A bearing's inner ring and the aluminium rotor body ahead of it need to be held a fixed distance apart on their shaft. From the bearing's front face, z = 0, the rotor body's face lies at z = 2.0. The shaft there is 15.01 mm in diameter. The inner ring is 19.2 mm outside and has a 0.3 mm chamfer at its bore; from 19.8 mm outward the bearing stands still while this part turns at up to 7,000 rpm. Springs behind the bearing push about 93 N through the part, and any error in its length changes that push by 40 N per mm. The length also sets the bearing square to the shaft. One per motor, 200 a year.

What counts is two parallel faces 2 mm apart, so this is a plain ring, turned from free-cutting steel and ground on both faces. With the length held within a few hundredths, the spring push changes by only a newton or two.

The outside is 18 mm. That bears on the inner ring alone and stays 0.9 mm, measured radially, inside the part of the bearing that stands still. The bore of 15.1 mm slides over the shaft with 0.09 mm of play, since the faces do the locating, not the bore.

Even with the chamfers taken off, some 60 mm² of face remains, so 93 N makes about 1.5 MPa, harmless to the aluminium. One edge of the bore has a 0.3 mm chamfer. A film of oil keeps off rust.

The model, in CadQuery:

```python
"""Bearing spacer."""

import cadquery as cq

EDGE = 0.3  # broken edges
SPACER_BORE, SPACER_D, SPACER_L = 15.1, 18, 2  # between the front bearing and the bell

spacer = (
    cq.Workplane("XY")
    .circle(SPACER_D / 2)
    .circle(SPACER_BORE / 2)
    .extrude(SPACER_L)
    .faces(">Z")
    .edges(cq.selectors.RadiusNthSelector(0))
    .chamfer(EDGE)
)

result = spacer
```
